- Datum: middle of a camera drum's tilt axis, along x; y points to the rear; mm.
- This half closes the drum from behind and carries the servo that turns it.
- Front half: a half barrel of radius 36 and length 66, joined at y 0. M2.5 x 25 screws at (±18, z ±25.5) must reach 5 into it. Its 3 mm dowels stand 4 proud at z ±28.
- Bearings of 19 mm at both ends, seats 4 long.
- Servo bracket: bears on a plane at y 24.5, M3 screws at x 14.5, z −4 and 10, reaching 4 in.
- Stop pin: 4 x 8, parallel to the axis at y 15, standing 4 out of the +x end.
- Room: a wall 40.5 behind the axis.
- Servo torque 0.3 N m at most. Outdoors, wet.
- Yearly need: 100.

The barrel must run on through the seam, so this half has the same 36 mm radius and is milled from 6061-T6 like any one-off block at this volume, then anodised.

The screws enter from the rear. Their heads stand in 5 mm counterbores with the seat at y 20. That puts the tips 5 mm into the other half, and the heads stay below the curved skin, so nothing catches as the drum turns.

The pocket's floor, at y 24.5, is the bracket's bearing plane. Behind it are at least 10 mm of metal at the screws, so the two M3 threads are blind and the skin stays closed.

The stop pin is pressed into a 3.98 mm hole through the 4 mm end wall. At 15 mm from the axis, the servo's 0.3 N m loads it with only 20 N; a knock against the stop can load it more.

Dowel holes are reamed to 3.03 mm, an easy slip fit. The half bearing seats are bored to 19.01 mm with both halves screwed together.

The part in OpenSCAD (millimetres):

```openscad
// Drum rear.

$fn = 96;
eps = 0.01;

PITCH = 0.5;  // M3
CLEAR = 2.9;  // M2.5
LEAD_IN = 0.4;
DRUM_R = 36;
DRUM_X = 33;
DRUM_EDGE = 0.5;
SEAM = 0.4;
DRUM_END = 4;
DRUM_ROOM_Z = 22;
DRUM_ROOM_Y = 24.5;
DRUM_ROOM_R = 5.5;
DRUM_ROOM_X = DRUM_X - DRUM_END;
DRUM_SCREW_X = 18;
DRUM_SCREW_Z = 25.5;
DRUM_SEAT_Y = 20;
DRUM_SINK_D = 5;
DOWEL_L = 8;
DOWEL_Z = 28;
DOWEL_SLIP = 3.03;
DOWEL_DRILL = 2.8;
BEARING_SEAT = 19.01;  // middle of H7, bored with the halves screwed together, so that they can't pinch the rings
STOP_R = 15;
STOP_PRESS = 3.98;
BRACKET_SCREWS = [[14.5, -4], [14.5, 10]];
BRACKET_TAP = 5;

// Holes go down from z = 0.
module hole(d, depth) {
    translate([0, 0, -depth])
        cylinder(d = d, h = depth + eps);
}

// A blind thread, with two pitches of core hole under it.
module tapped(size, depth) {
    hole(size, depth);
    hole(size - PITCH, depth + 2 * PITCH);
}

module lead_in(d) {
    translate([0, 0, -LEAD_IN - 0.5])
        cylinder(r1 = d / 2 - 0.5, r2 = d / 2 + LEAD_IN + eps, h = LEAD_IN + 0.5 + eps);
}

// A blind reamed hole, with its lead-in and the drilled hole under it.
module reamed(d, drill, depth) {
    hole(d, depth);
    hole(drill, depth + 0.7);
    lead_in(d);
}

// A full barrel along x, with chamfered ends.
module barrel() {
    rotate([0, 90, 0])
        rotate_extrude($fn = 360)
            polygon([
                [0, -DRUM_X],
                [DRUM_R - DRUM_EDGE, -DRUM_X],
                [DRUM_R, -DRUM_X + DRUM_EDGE],
                [DRUM_R, DRUM_X - DRUM_EDGE],
                [DRUM_R - DRUM_EDGE, DRUM_X],
                [0, DRUM_X]
            ]);
}

// The side of the seam to keep, with the seam's chamfers as its slanted flanks.
module rear_side() {
    seam_z = DRUM_R - SEAM;
    far = DRUM_R + 1;
    rotate([90, 0, 90])
        linear_extrude(2 * DRUM_X + 2, center = true)
            polygon([
                [0, -seam_z],
                [far, -seam_z - far],
                [far, seam_z + far],
                [0, seam_z]
            ]);
}

module room() {
    translate([0, -eps, 0])
        rotate([-90, 0, 0])
            linear_extrude(DRUM_ROOM_Y + eps)
                offset(r = DRUM_ROOM_R)
                    square([2 * (DRUM_ROOM_X - DRUM_ROOM_R), 2 * (DRUM_ROOM_Z - DRUM_ROOM_R)], center = true);
}

// Half a barrel with its pocket and half bearing seats.
module drum_half() {
    difference() {
        intersection() {
            barrel();
            rear_side();
        }
        rotate([0, 90, 0])
            cylinder(d = BEARING_SEAT, h = 2 * DRUM_X + 2, center = true);
        room();
        for (s = [1, -1])
            translate([0, 0, s * DOWEL_Z])
                rotate([90, 0, 0])
                    reamed(DOWEL_SLIP, DOWEL_DRILL, DOWEL_L / 2 + 0.5);
    }
}

difference() {
    drum_half();

    for (sx = [-1, 1], sz = [-1, 1])
        translate([sx * DRUM_SCREW_X, DRUM_R, sz * DRUM_SCREW_Z])
            rotate([-90, 0, 0]) {
                hole(DRUM_SINK_D, DRUM_R - DRUM_SEAT_Y);
                hole(CLEAR, DRUM_R + eps);
            }

    for (p = BRACKET_SCREWS)
        translate([p[0], DRUM_ROOM_Y, p[1]])
            rotate([90, 0, 0])
                tapped(3, BRACKET_TAP);

    translate([DRUM_X, STOP_R, 0])
        rotate([0, 90, 0]) {
            hole(STOP_PRESS, DRUM_END + eps);
            lead_in(STOP_PRESS);
        }
}
```
